- The visible half of a toy car's wheel; it shuts nine free rollers in against an inner plate.
- Datum: wheel axis and middle plane; z outward.
- Rollers: 10 mm across, 19.2 long, centres at radius 20, every 40° from +x, axes leaning 43° with the outer end toward -y. Ball ends 2.4 mm, centres 10.8 from the middle. They grow 0.1 mm at each end in damp air.
- Tread radius 25; nothing else may touch the floor.
- Inner plate meets this one at z -4, with a 7 mm pilot 1.1 high and a 2 mm dowel 3.5 long at x -9.5. Three 1.7 x 6 screws come through its 1.1 mm web at radius 8.3, at 0, 120 and 240°.
- Hub: radius 11.6 from z 3.2 to 9.3, with a 7 mm tube down to z -2.9.
- Up to 25 N on a roller; kerbs and falls. 400,000 a year.

From outside only a dished face and nine lobes should show, so the screws that join the plates come from behind. ABS gives a clean face and survives knocks.

Each lobe covers a blind seat of 2.6 mm for a ball end, set 10.9 mm from the roller's middle to leave room for damp growth. About 1 mm of wall stays over the seat. The seats open toward the middle plane with a 7° flare, so the plate leaves a plain mould and drops over all nine balls.

The middle is a cup with a 1 mm wall and a 1.1 mm web at z -4. It gives the hub 0.1 mm all round, and a bevel runs from there to the face at z 12.5.

Three bosses end at z 2.4, under the hub, and give the screws 4.9 mm of thread. A groove round the cup and pockets under the lobes keep the thick rim from sinking. The web also has two windows.

The model, in CadQuery:

```python
"""Outer plate A."""

import math
import cadquery as cq

DRAFT = 0.6
PLAY = 0.1
SCREW_L = 6
PILOT = 1.3
BOSS = 3.9
ROLLERS, ROLLER_CIRCLE, ROLLER_SLANT = 9, 20, 43
ROLLER_L = 19.2
ROLLER_R = 5
ROLLER_PLAY = 0.25
SPINDLE_SWELL = 0.1  # more room at each end of a roller, for its nylon spindle grows in damp air
TRUNNION_D = 2.4
TRUNNION_AT = 10.8
SEAT_FLARE = 7
PLATE_FACE, PLATE_EDGE_R, PLATE_EDGE_Z = 12.5, 20, 7
LOBE_R, LOBE_INSET, LOBE_BLEND = 3.7, 0.4, 1.5  # the lobes stay 0.65 inside the rollers' tread
HUB_R = 11.6
HUB_FACE = 9.3
DISH_R = 14.3  # the outer plate's bevel round the hub
PLATE_GROOVE = [(0, 3), (0, 10.6), (12.72, 8.8), (14.2, 10.6), (14.35, 3)]  # cores the rim round the cup
RIM_CORES = [(16.9, -15.5, 3.4, 10), (16.6, 6.5, 3.4, 9.3)]  # under and between the lobes: radius, angle, diameter, top
PLATE_PILOT_D = 7
DOWEL_AT = (-9.5, 0)
DOWEL_D = 2
WEB_Z, WEB = -4, 1.1  # where the plates meet
PLATE_CUP = [(0, WEB_Z), (12.55, WEB_Z), (12.72, 8.8), (12.72, 11), (0, 11)]  # radius, z
WEB_WINDOW, WINDOW_TOP = [(-4.8, 2), (-4.8, -2), (-10.2, -9.4), (-15, 0), (-10.2, 9.4)], 2.6  # two in the outer plate's web and cup
PLATE_SCREWS = [(8.3 * math.cos(math.radians(a)), 8.3 * math.sin(math.radians(a))) for a in (0, 120, 240)]


def polar(r, angle):
    return r * math.cos(math.radians(angle)), r * math.sin(math.radians(angle))


def lean(height, draft=DRAFT):
    return abs(height) * math.tan(math.radians(draft))


def peg(at, d, z0, z1, draft=DRAFT):
    """A round boss or core pin, d across at z0, that widens toward z1 by the draft."""
    cone = cq.Solid.makeCone(
        d / 2, d / 2 + lean(z1 - z0, draft), abs(z1 - z0), cq.Vector(at[0], at[1], z0), cq.Vector(0, 0, z1 - z0)
    )
    return cq.Workplane(obj=cone)


def between(low, high):
    """The solid with flat faces between two polygons."""
    sides = [[a, b, d, c] for a, b, c, d in zip(low, low[1:] + low[:1], high, high[1:] + high[:1])]
    faces = [cq.Face.makeFromWires(cq.Wire.makePolygon(corners, close=True)) for corners in (low, high, *sides)]
    return cq.Workplane(obj=cq.Solid.makeSolid(cq.Shell.makeShell(faces)))


def slab(outline, z0, z1, draft=DRAFT):
    """A prism with this outline at z0, that widens toward z1 by the draft."""
    points = [cq.Vector(x, y, 0) for x, y in outline]
    turn = math.copysign(1, sum(a.cross(b).z for a, b in zip(points, points[1:] + points[:1])))
    normals = [(b - a).cross(cq.Vector(0, 0, turn)).normalized() for a, b in zip(points, points[1:] + points[:1])]
    mitres = [(m + n) * (1 / (1 + m.dot(n))) for m, n in zip(normals[-1:] + normals, normals)]
    return between(
        [p + cq.Vector(0, 0, z0) for p in points],
        [p + m * lean(z1 - z0, draft) + cq.Vector(0, 0, z1) for p, m in zip(points, mitres)],
    )


def turned(*profile):
    """A solid of revolution about z from points (radius, z)."""
    return cq.Workplane("XZ").polyline(profile).close().revolve(360, (0, 0, 0), (0, 1, 0))


def roller_seat():
    return cq.Location(cq.Vector(ROLLER_CIRCLE, 0, 0), cq.Vector(1, 0, 0), ROLLER_SLANT)


def on_roller(x, y, z):
    """The place of a point given in the first roller's frame."""
    return cq.Vector(*(roller_seat() * cq.Location(cq.Vector(x, y, z))).toTuple()[0])


def round_the_wheel(body):
    return cq.Workplane("XY").newObject(
        [body.rotate((0, 0, 0), (0, 0, 1), k * 360 / ROLLERS).val() for k in range(ROLLERS)]
    )


def roller_room():
    """What one roller needs of a plate, open toward the wheel's middle."""
    end, r = ROLLER_L / 2 + SPINDLE_SWELL + ROLLER_PLAY, ROLLER_R + ROLLER_PLAY
    wide, narrow = r + 0.15, r - 0.45
    room = (
        cq.Workplane("XY")
        .moveTo(-wide, 0)
        .threePointArc((0, wide), (wide, 0))
        .lineTo(wide, -6)
        .lineTo(-wide, -6)
        .close()
        .workplane(offset=end)
        .moveTo(-narrow, 0)
        .threePointArc((0, narrow), (narrow, 0))
        .lineTo(narrow, -6)
        .lineTo(-narrow, -6)
        .close()
        .loft(ruled=True)
    )
    return cq.Workplane(obj=room.val().moved(roller_seat()))


def trunnion_seat():
    """A ball seat that flares along the pull, which leads the trunnion in; the other plate shuts the spindle in."""
    r, deep = TRUNNION_D / 2 + PLAY, 4
    lip = polar(r, SEAT_FLARE)
    slant = math.radians(ROLLER_SLANT)
    spindle = (
        cq.Workplane(cq.Plane((0, 0, 0), (1, 0, 0), (0, math.sin(slant), -math.cos(slant))))
        .circle(r - 0.02)
        .extrude(2)
    )
    return (
        cq.Workplane("XZ")
        .moveTo(0, r)
        .threePointArc(polar(r, 45), lip)
        .lineTo(lip[0] + lean(deep, SEAT_FLARE), lip[1] - deep)
        .lineTo(0, lip[1] - deep)
        .close()
        .revolve(360, (0, 0, 0), (0, 1, 0))
        .union(spindle)
        .translate(on_roller(0, 0, TRUNNION_AT + SPINDLE_SWELL))
    )


def lobe():
    """The cap over a roller's end, with a tail that runs into the plate's face."""
    tip = on_roller(-LOBE_INSET, 0, PLATE_EDGE_Z / math.cos(math.radians(ROLLER_SLANT)))
    tail = cq.Vector(*polar(14.2, math.degrees(math.atan2(tip.y, tip.x)) + 3), PLATE_FACE - 3.5)
    way = tail - tip
    side = way.cross(cq.Vector(0, 0, 1))
    return (
        cq.Workplane(cq.Plane(tip, way.cross(side), side))
        .moveTo(0, -LOBE_R)
        .threePointArc(polar(LOBE_R, -45), (LOBE_R, 0))
        .tangentArcPoint((3, way.Length), relative=False)
        .lineTo(0, way.Length)
        .close()
        .revolve(360, (0, 0, 0), (0, 1, 0))
    )


def lobed_ring():
    """The rim that both plates share."""
    foot = (18.0427, 0.9623)  # the crown's arc runs on below the edge
    cap = lobe()
    below = cq.Workplane("XY").box(60, 60, PLATE_EDGE_Z, centered=(True, True, False))
    ring = (
        cq.Workplane("XZ")
        .moveTo(15, PLATE_FACE)
        .threePointArc((PLATE_EDGE_R, PLATE_EDGE_Z), foot)
        .lineTo(0, foot[1])
        .lineTo(0, PLATE_FACE)
        .close()
        .revolve(360, (0, 0, 0), (0, 1, 0))
        .union(round_the_wheel(cap))
        .edges("%BSPLINE")  # where the lobes meet the crown
        .fillet(LOBE_BLEND)
        .cut(below)
        .union(round_the_wheel(cap.intersect(below)))
        .cut(round_the_wheel(roller_room()))
        .cut(round_the_wheel(trunnion_seat()))
    )
    for r, angle, d, top in RIM_CORES:
        ring = ring.cut(round_the_wheel(peg(polar(r, angle), d, top, 3, 2)))
    return ring


def make_outer_plate_a():
    bore, top, deep = HUB_R + PLAY, WEB_Z + WEB, WEB_Z - WEB + SCREW_L + 0.6
    dish = turned((0, top), (bore - 0.15, top), (bore, HUB_FACE), (DISH_R, PLATE_FACE), (0, PLATE_FACE + 1))
    plate = lobed_ring().cut(turned(*PLATE_GROOVE)).union(turned(*PLATE_CUP)).cut(dish)
    for at in PLATE_SCREWS:
        plate = plate.union(peg(at, BOSS - 0.3, deep + 0.9, top))
    for at in PLATE_SCREWS:
        plate = plate.cut(peg(at, PILOT, deep, WEB_Z))
    window = slab(WEB_WINDOW, WINDOW_TOP, WEB_Z)
    for angle in (120, 240):
        plate = plate.cut(window.rotate((0, 0, 0), (0, 0, 1), angle))
    return plate.cut(peg((0, 0), PLATE_PILOT_D + PLAY, top, WEB_Z)).cut(peg(DOWEL_AT, DOWEL_D + PLAY, top, WEB_Z))


result = make_outer_plate_a()
```
